The front block of a hydraulic cylinder is yours. Take its rear face as datum, on the bore axis; sizes in mm.

At the rear, a tube of 38.1 bore and 45.95 outside stands 4.4 deep. Its bore flares over the last 1.65, and a 34.65 x 1.78 O-ring must seal beyond the flare. The piston stops on this face with up to 23.6 kN.

From the front, a gland enters 11 deep with a 30.12 pilot and seats its shoulder on the front face. A 29.87 x 1.78 O-ring seals the pilot. A 25.4 rod runs through.

An SAE J1926-1 size 10 port sits 19.05 from the datum in one side and feeds the space round the rod, at 207 bar. Four 9.5 tie rods pass through on a 41.4 square. The machine leaves 70 across. Yearly need: 200.

The length follows from what lies along the bore. Behind the 22.2 mm port thread comes the tube groove, and ahead of it the gland's pilot. At 44.45 mm long, the block keeps 3.5 mm and 3.3 mm between them.

It is sawn from 63.5 mm square C45 bar and milled. The gland's 30.16 mm bore and both grooves are finished in one set-up, so rod and tube share an axis.

The tube groove's outer wall is 46 mm, with 1.3 mm left to the 9.9 mm tie-rod holes. Inside it, a ledge 2.4 mm down holds the O-ring clear of the tube's flare. The gland's O-ring lies in a groove in the bore, 4.4 mm behind the front face; both rings are squeezed by 21 %.

The piston lands on the ring between bore and spigot: 23.6 kN on 171 mm² is 138 MPa. The bore cuts 0.8 mm off the port's 16.7 mm of full thread, to be tested.

The part in FreeCAD (millimetres):

```python
"""Head."""

from math import radians, tan
import FreeCAD as App
import Part
from FreeCAD import Vector

INCH = 25.4
EDGE = 0.4  # broken edges
LEAD = 0.5  # lead-in at bores, holes and spigots
DRILL_POINT = 140
TAP_RUN = 3  # pitches from the last full thread to the tap's tip: its lead, and half a pitch to spare
BORE = 1.5 * INCH
PORT_D, PORT_PITCH = 7 / 8 * INCH, INCH / 14
SQUARE = 2.5 * INCH
BAR_CORNER = 0.8
HEAD_L = 1.75 * INCH
PORT_BACK = 0.75 * INCH  # from the face that takes the tube
PORT_SPOT_D, PORT_SPOT_DEPTH = 34, 0.8
PORT_SEAT_D, PORT_SEAT_DEPTH, PORT_SEAT_ANGLE = 23.95, 2.5, 15
PORT_FULL_THREAD = 16.7  # at least, below the spot face
PORT_TAP_DEPTH = PORT_SPOT_DEPTH + PORT_FULL_THREAD + TAP_RUN * PORT_PITCH
PORT_DRILL, PORT_DRILL_DEPTH = 20.5, 26  # it opens into the head's bore
TUBE_SEAT_D = 46  # outer wall of the face groove
TUBE_SEAT_DEPTH = 4.4
CORD_ROOM = 1.4  # radial: 21 % squeeze
CORD_GROOVE_W = 2.4
SPIGOT_D = BORE - 2 * CORD_ROOM
LEDGE_D = BORE - 0.06  # a step in the face groove holds the O-ring in the honed bore, past the tube's lead-in
GLAND_SEAT_D = 19 / 16 * INCH  # the head's bore
GLAND_PILOT_D = GLAND_SEAT_D - 0.04
GLAND_RING_BACK = 4.4  # middle of the O-ring groove, from the head's front
GLAND_RING_GROOVE_D = GLAND_PILOT_D + 2 * CORD_ROOM
TIE_SQUARE = 41.4
TIE_HOLE = 9.9
TIE_POINTS = [(a * TIE_SQUARE / 2, b * TIE_SQUARE / 2) for a, b in ((1, 1), (-1, 1), (-1, -1), (1, -1))]


def outline(points):
    """A closed face through the points; for a revolve they are (radius, height)."""
    corners = [Vector(x, 0, z) for x, z in points]
    return Part.Face(Part.makePolygon(corners + corners[:1]))


def point_length(d):
    return d / 2 / tan(radians(DRILL_POINT / 2))


def tube_groove(face, inward):
    """Half section of the face groove that locates the tube and holds its O-ring."""
    inner, ledge, outer = SPIGOT_D / 2, LEDGE_D / 2, TUBE_SEAT_D / 2
    points = [(inner - LEAD, 0), (inner, LEAD), (inner, CORD_GROOVE_W), (ledge, CORD_GROOVE_W), (ledge, TUBE_SEAT_DEPTH),
              (outer, TUBE_SEAT_DEPTH), (outer, EDGE), (outer + EDGE, 0)]
    return outline([(r, face + inward * depth) for r, depth in points])


def port(z):
    """Half section of an O-ring boss port in the +X face."""
    seat_end = PORT_SPOT_DEPTH + PORT_SEAT_DEPTH
    seat_r = PORT_SEAT_D / 2 - PORT_SEAT_DEPTH * tan(radians(PORT_SEAT_ANGLE))
    points = [(0, 0), (PORT_SPOT_D / 2, 0), (PORT_SPOT_D / 2, PORT_SPOT_DEPTH), (PORT_SEAT_D / 2, PORT_SPOT_DEPTH), (seat_r, seat_end),
              (PORT_D / 2, seat_end + seat_r - PORT_D / 2), (PORT_D / 2, PORT_TAP_DEPTH), (PORT_DRILL / 2, PORT_TAP_DEPTH),
              (PORT_DRILL / 2, PORT_DRILL_DEPTH), (0, PORT_DRILL_DEPTH + point_length(PORT_DRILL))]
    return outline([(SQUARE / 2 - depth, z + r) for r, depth in points])


head = Part.makeBox(SQUARE, SQUARE, HEAD_L, Vector(-SQUARE / 2, -SQUARE / 2, 0))
head = head.makeFillet(BAR_CORNER, [e for e in head.Edges if e.BoundBox.ZLength > HEAD_L / 2])
head = head.cut(Part.makeCylinder(GLAND_SEAT_D / 2, HEAD_L))
for x, y in TIE_POINTS:
    head = head.cut(Part.makeCylinder(TIE_HOLE / 2, HEAD_L, Vector(x, y, 0)))
head = head.makeChamfer(EDGE, [e for e in head.Edges if e.BoundBox.ZLength < 0.01])
head = head.cut(tube_groove(0, 1).revolve(Vector(0, 0, 0), Vector(0, 0, 1), 360))
head = head.cut(Part.makeCylinder(GLAND_RING_GROOVE_D / 2, CORD_GROOVE_W,
                                  Vector(0, 0, HEAD_L - GLAND_RING_BACK - CORD_GROOVE_W / 2)))
head = head.cut(port(PORT_BACK).revolve(Vector(0, 0, PORT_BACK), Vector(1, 0, 0), 360))

result = head
Part.show(result)
```
